A 1,400 mm fan turning at 1,040 rpm blows 18 m³/s into a sheet-steel box in front of a radiator, and needs a round duct about its blades so that the air does not slip back past the tips. The fan rides on a rubber-mounted engine while box and duct stand on the skid, so the clearance at the blade corners must be 8 to 20 mm at rest. Measured from the box's face toward the engine, the blade tips lie at 32 to 136 mm and the fan's hub reaches 144 mm; the duct's free end carries a ring with a finger guard that has to clear the hub, and 120 ducts are needed a year.

Clearance is the main choice: too little and the blades touch when the engine rocks, too much and air leaks back. I take 14 mm, the middle of the permitted range, which makes the bore 1,400 + 2 x 14 = 1,428 mm. Whether it survives the rocking at start and stop has to be tested.

The duct is 160 mm long. It covers the blade tips completely, with 24 mm to spare at the engine end, and keeps the guard 16 mm from the hub.

I make it from a strip of 3 mm S235, cut by laser, rolled to a hoop and welded along one seam. A plain cylinder needs no die, which suits 120 a year, and the steel can be welded to the box at one end and into the guard's ring at the other.

CAD program (build123d, mm):

```python
"""Fan shroud, round the y axis. The box's face lies at y = 4060, and the free end toward the engine at y = 3900."""

import math
from build123d import *

FAN_D = 1400
TIP_GAP = 14
SHROUD_Y = (3900, 4060)
SHROUD_BORE = FAN_D + 2 * TIP_GAP


def disc(d, u=0, v=0):
    return Face(Wire.make_circle(d / 2, Plane((u, v, 0))))


def pierced(face, holes):
    return Face(face.outer_wire(), [hole.outer_wire() for hole in holes])


def ring(outer, inner, u=0, v=0):
    return pierced(disc(outer, u, v), [disc(inner, u, v)])


VIEWS = {"X": (Plane.YZ, Vector(1, 0, 0)), "Y": (Plane.XZ, Vector(0, 1, 0)), "Z": (Plane.XY, Vector(0, 0, 1))}


def pads(axis, starts, length, sketch, mode=Mode.ADD):
    """Extrudes one sketch or several along an axis, from each of the starts. A sketch is in (y, z) for X, (x, z) for Y and (x, y) for Z."""
    plane, way = VIEWS[axis]
    faces = [Pos(way * start) * (plane * face) for start in starts for face in (sketch if isinstance(sketch, list) else [sketch])]
    extrude(faces, amount=abs(length), dir=way * math.copysign(1, length), mode=mode)


def pad(axis, start, end, sketch, mode=Mode.ADD):
    pads(axis, [start], end - start, sketch, mode)


def stock(axis, start, end, sketch):
    """A piece of one section: a sawn length, a flat blank or a plain folding."""
    with BuildPart() as piece:
        pad(axis, start, end, sketch)
    return piece.part


result = stock('Y', *SHROUD_Y, ring(SHROUD_BORE + 6, SHROUD_BORE))
```
